A squeegee sucks water from the space between two rubber blades. Each end of that space needs a closure that still lets some air in along the blades, to carry water toward the suction hose.

- The blades' inner faces are 50 mm apart, and the blades run at least 9 mm past the core's end.
- The core between them has a flat end face, from 15 to 50 mm above the floor. It is soft plastic and takes 4.2 mm tapping screws.
- These heights hold while the blades just touch the floor. At work the squeegee is set 3 mm lower, which bends the blades' lips back, and the closure must bend with them.
- The closure reaches the floor and must give way over joints and grit.
- It works in dirty water and detergent, and is replaced as it wears.
- Two per machine, 3,000 a year.

What touches the floor must bend, so the closure is a flat piece of natural rubber, 4 mm thick. A steel-rule die cuts outline and holes in one stroke; the die is cheap and a spare costs little.

It is 50.8 mm wide for a 50 mm space, so each edge presses on its blade by 0.4 mm. Its full height is 50 mm, from the floor to the core's top.

The lowest 10 mm are narrower: 36.8 mm at the floor and 42.8 mm above. That leaves a notch beside each blade, 6.6 mm wide at the floor, of about 51 mm² while the seal just touches the floor. At work, 3 mm lower, the seal bends and the notches are only about 7 mm high: 2 x 5.1 mm mean width x 7 mm leaves about 71 mm² for the two together. They don't share it evenly. The blades' lips are free over 15 mm and now stand 12 mm high, so at the floor they swing back by up to √(15² - 12²) = 9 mm. The rear notch opens wide, while the front lip leans on the seal and all but shuts the front notch.

Most of the air so enters at the rear and sweeps along the rear blade, where the water gathers. Along the front blade the seal as drawn lets in little. If a run on a wet floor leaves water there, the front notch must be cut about 5 mm wider; turned over, the same seal still fits both ends.

Two 4.8 mm holes, 28 mm apart and 25 mm up, take the screws. They lie well inside the core's end face, and the lowest 15 mm stay free to flex.

The part in CadQuery (millimetres):

```python
"""End seal. Closes the suction chamber's end but for two notches, whose air sweeps along the blades.

Drawn lying flat: y runs up from the edge that touches the floor, z through the thickness.
"""

import cadquery as cq

BLADE_T = 4
BLADE_H = 50
CORE_W = 50
SIDES = (-1, 1)


def symmetric(half):
    """The corners of an outline from those of its right half."""
    return [*half, *[(-x, y) for x, y in half[::-1]]]


def pairs(*points):
    return [(s * x, y) for x, y in points for s in SIDES]


END_SEAL_HOLES = pairs((14, 25))

half = CORE_W / 2 + 0.4

result = (
    cq.Workplane("XY")
    .polyline(symmetric([(half - 7, 0), (half - 4, 10), (half, 10), (half, BLADE_H)]))
    .close()
    .pushPoints(END_SEAL_HOLES)
    .circle(4.8 / 2)
    .extrude(BLADE_T)
)
```
